Design the lower leg of a small walking robot. It carries the knee servo at its top and stands on the floor with its tip.

Take the servo's output axis as datum, x along the case towards the foot. The case is 40 x 20 mm, its middle at x = -10. The ears lie on one face of this part, with 4.3 mm holes at x = -34.75 and 14.75, y = ±5. At the end nearer the foot a lead grommet sticks out 2.5 mm from the case, on the far side of this part from the ears.

The foot's contact is centred at x = 121.5, y = 24.5, where y points away from the body. It presses on the floor with 9 N in walking. If it catches on something, it is pushed sideways, square to the leg's plane, with 14 N.

Left and right legs use the same part: 1,800 a year, on dry indoor floors.

I make the leg as one flat plate, 3 mm 5052, laser-cut and anodised black. Turned over, it fits the other side of the robot.

The servo sits in a notch 41.5 mm wide that is open on the body side. In a closed window of that width the grommet would catch, because case and grommet together measure 42.5 mm. Here the servo slides in from the side, with 0.75 mm free at each end, and its ears are bolted to the plate.

From the notch the plate tapers in two long arcs to a foot of 5 mm radius, so it is deepest near the knee, where the bending is greatest. The sideways push of 14 N matters most. At the hole 74 mm before the foot, 15.5 mm of width remains: 1,040 N mm / 23 mm³ = 45 MPa, against a yield of about 190. A three-cornered slot lightens the broad part beside the notch. Three 3.2 mm holes run up from the toe.

CAD program (build123d, mm):

```python
"""Tibia."""

import math
from build123d import *

LEG_SHEET = 3
M3_HOLE = 3.2  # ISO 273, fine
M4_HOLE = 4.3  # ISO 273, fine
SERVO_W = 20
SERVO_OFFSET = 10  # from the output to the middle of the case
EAR_PITCH = (49.5, 10)
EAR_HOLES = [(x * EAR_PITCH[0] / 2 - SERVO_OFFSET, y * EAR_PITCH[1] / 2) for x in (-1, 1) for y in (-1, 1)]
WINDOW_R = 1.5
FOOT, FOOT_R, FOOT_ANGLE = (121.5, 24.5), 5, 21.5  # tibia: x from the knee along its servo, y outward
BACK_R, BELLY_R, BELLY_END_ANGLE = 188, 112, 17
TIBIA_HEAD, TIBIA_EDGE, TIBIA_HEAD_R, TIBIA_HORN_R = -39.5, -11, 9, 3.5
TIBIA_THROAT = (19.3, TIBIA_EDGE)
NOTCH_L, NOTCH_TOP = 41.5, 11.3
SLOT_CORNERS = [(1, 19.9), (44, 31.4), (17.7, 15.8)]
SLOT_BULGES = [(20, 27.2), (28, 24.4), (11, 19.3)]
SLOT_R = 0.8
TIBIA_HOLES = [(-9, 19), (48, 32.3)]
TOE_PITCH, TOE_ANGLE = 10.4, 164


def polar(radius, angle, centre=(0, 0)):
    return Vector(centre) + Vector(radius, 0).rotate(Axis.Z, angle)


def near(shapes, *points):
    """The vertex or edge nearest to each point."""
    return [shapes.sort_by_distance(Vector(p))[0] for p in points]


up = 90 - FOOT_ANGLE
back_centre, belly_centre = polar(FOOT_R - BACK_R, up, FOOT), polar(-FOOT_R - BELLY_R, up, FOOT)
head = (TIBIA_HEAD, back_centre.Y + math.sqrt(BACK_R**2 - (TIBIA_HEAD - back_centre.X) ** 2))
belly_end = polar(BELLY_R, 90 + BELLY_END_ANGLE, belly_centre)
notch_ends = [-SERVO_OFFSET + x * NOTCH_L / 2 for x in (-1, 1)]
with BuildPart() as tibia:
    with BuildSketch() as plate:
        with BuildLine():
            RadiusArc(head, polar(FOOT_R, up, FOOT), BACK_R)
            ThreePointArc(polar(FOOT_R, up, FOOT), polar(FOOT_R, -FOOT_ANGLE, FOOT), polar(-FOOT_R, up, FOOT))
            RadiusArc(polar(-FOOT_R, up, FOOT), belly_end, -BELLY_R)
            TangentArc(belly_end, TIBIA_THROAT, tangent=polar(1, 180 + BELLY_END_ANGLE))
            Polyline(TIBIA_THROAT, (TIBIA_HEAD, TIBIA_EDGE), head)
        make_face()
        with Locations((-SERVO_OFFSET, NOTCH_TOP)):  # the servo slides in from the side
            RectangleRounded(NOTCH_L, 2 * SERVO_W, WINDOW_R, align=(Align.CENTER, Align.MAX), mode=Mode.SUBTRACT)
        fillet(near(plate.vertices(), head), TIBIA_HEAD_R)
        fillet(near(plate.vertices(), TIBIA_THROAT, *[(x, TIBIA_EDGE) for x in (TIBIA_HEAD, *notch_ends)]), TIBIA_HORN_R)
        with BuildLine():
            for k, bulge in enumerate(SLOT_BULGES):
                ThreePointArc(SLOT_CORNERS[k], bulge, SLOT_CORNERS[(k + 1) % 3])
        make_face(mode=Mode.SUBTRACT)
        fillet(near(plate.vertices(), *SLOT_CORNERS), SLOT_R)
        with Locations(*EAR_HOLES):
            Circle(M4_HOLE / 2, mode=Mode.SUBTRACT)
        with Locations(*TIBIA_HOLES, *[polar(k * TOE_PITCH, TOE_ANGLE, FOOT) for k in range(3)]):
            Circle(M3_HOLE / 2, mode=Mode.SUBTRACT)
    extrude(amount=LEG_SHEET / 2, both=True)

result = tibia.part
```
